The fixed sleeve of a spring-return dispenser pump guides the moving parts and surrounds the measuring cylinder, whose bubbles must stay visible. Heights are from its foot.

- Valve block: male thread 34x2 mm, 7.5 mm high, above a flat seat.
- Cylinder inside: 27.2 mm across, up to 65.8 mm high.
- Piston rod: 17 mm, guided on the axis.
- Spring: 23.7 mm outside, 1.4 mm wire, standing at 68.2 mm; up to 30 N.
- Outer sleeve: bore 38.7 mm at its lower rim, 43.6 mm above. Its foot rises to 63.6 mm; the lid comes down to 90 mm, its spring collar to 83 mm.
- Dose stop between the sleeves, 19.4 to 21.8 mm off the axis: halted at 75.6 mm high, with 30 N.
- Grip ring round the foot: 37.6 mm bore, 8.3 mm high.
- Worst push: 45 N, 29.5 mm off the axis.
- Dry side; 15,000 a year.

This sleeve guides rod and outer sleeve, and is looked through. Clear PC is stiff enough, and on the dry side no alkali reaches it. It is injection moulded, with an unscrewing core for the thread. That core has to come out past the thread's crests, which leave 34 - 1.08 x 2 = 31.8 mm. So the bore above them is 31.6 mm wide just above the thread and 30.3 mm under the floor. A wall 1 mm thinner would open it to 33.7 and 32.4 mm, and the core would be caught by 1.9 mm. The bore clears the cylinder by 1.5 mm a side; the price is a shaft wall of 3.4 to 4.1 mm, which cools more slowly than the thinner one.

Outside it has two guiding faces, a 38.4 mm shaft and a 43.3 mm ring at the top, each with 0.3 mm of play in the outer sleeve. Split slides form them without draft, so the play stays the same along the stroke. The ring's underside, 75.6 mm high, halts the dose stop.

Fully raised, the sleeves guide each other over 26 mm. A push on the lid's edge then loads the guides with 45 x 29.5 / 26 = 51 N and may bind, which is accepted and to be tested.

Inside, a 1.8 mm floor carries the spring. A short tube rises from it with a 17.6 mm bore for the rod; its outside, 20.5 mm at the base, centres the spring.

The model, in OpenSCAD:

```openscad
// Inner sleeve.

$fn = 180;

DRAFT = 0.8;
SLOPE = tan(DRAFT);
PLAY = 0.3;
DECK = 47.4;
PUMP_THREAD = 34;
PUMP_THREAD_H = 7.5;
ROD_D = 17;
INNER_D = 38.4;
INNER_H = 89.5;
FOOT_D = 37.4;
SHOULDER_H = 66.4;
GUIDE_D = 43.3;
GUIDE_H = 13.9;
GRIP_H = 8.3;
SPRING_Z = DECK + SHOULDER_H + 1.8;

function xy(point) = [point[0], point[1]];
function unit(v) = v / norm(v);

// Points of the arc that rounds corner p, between its neighbours a and b.
function arc(a, p, b, radius, steps = 16) =
    let (
        u = unit(a - p),
        v = unit(b - p),
        half = acos(u * v) / 2,
        centre = p + unit(u + v) * radius / sin(half),
        reach = radius / tan(half),
        from = p + u * reach - centre,
        to = p + v * reach - centre,
        sweep = 180 - 2 * half
    )
    [for (i = [0 : steps])
        centre + (from * sin(sweep * (1 - i / steps)) + to * sin(sweep * i / steps)) / sin(sweep)];

// Revolves [radius, height] points about the z axis; a third number rounds that corner.
module turn(profile) {
    n = len(profile);
    points = [
        for (i = [0 : n - 1])
            let (p = profile[i])
            each (len(p) == 3
                ? arc(xy(profile[(i + n - 1) % n]), xy(p), xy(profile[(i + 1) % n]), p[2])
                : [p])
    ];
    rotate_extrude() polygon(points);
}

r = INNER_D / 2;
guide = GUIDE_D / 2;
rod = ROD_D / 2 + PLAY;
ring = INNER_H - GUIDE_H;
seat = SPRING_Z - DECK;

turn([
    [PUMP_THREAD / 2, 0],
    [FOOT_D / 2 - GRIP_H * SLOPE, 0],
    [FOOT_D / 2, GRIP_H],
    [r, GRIP_H],
    [r, ring],
    [guide, ring],
    [guide, INNER_H],
    [guide - 2.1, INNER_H],
    [guide - 2.25, ring + 2.4],
    [16.9, ring + 2.4, 1],
    [16.7, seat, 1],
    [rod + 1.45, seat, 0.3],
    [rod + 1.25, ring + 2],
    [rod, ring + 2],
    [rod + 0.12, SHOULDER_H + 1],
    [rod + 0.8, SHOULDER_H],
    [15.15, SHOULDER_H, 1],
    [15.8, PUMP_THREAD_H + 1],  // narrower than the thread's crests, so that the core unscrews
    [PUMP_THREAD / 2, PUMP_THREAD_H + 1]
]);
```
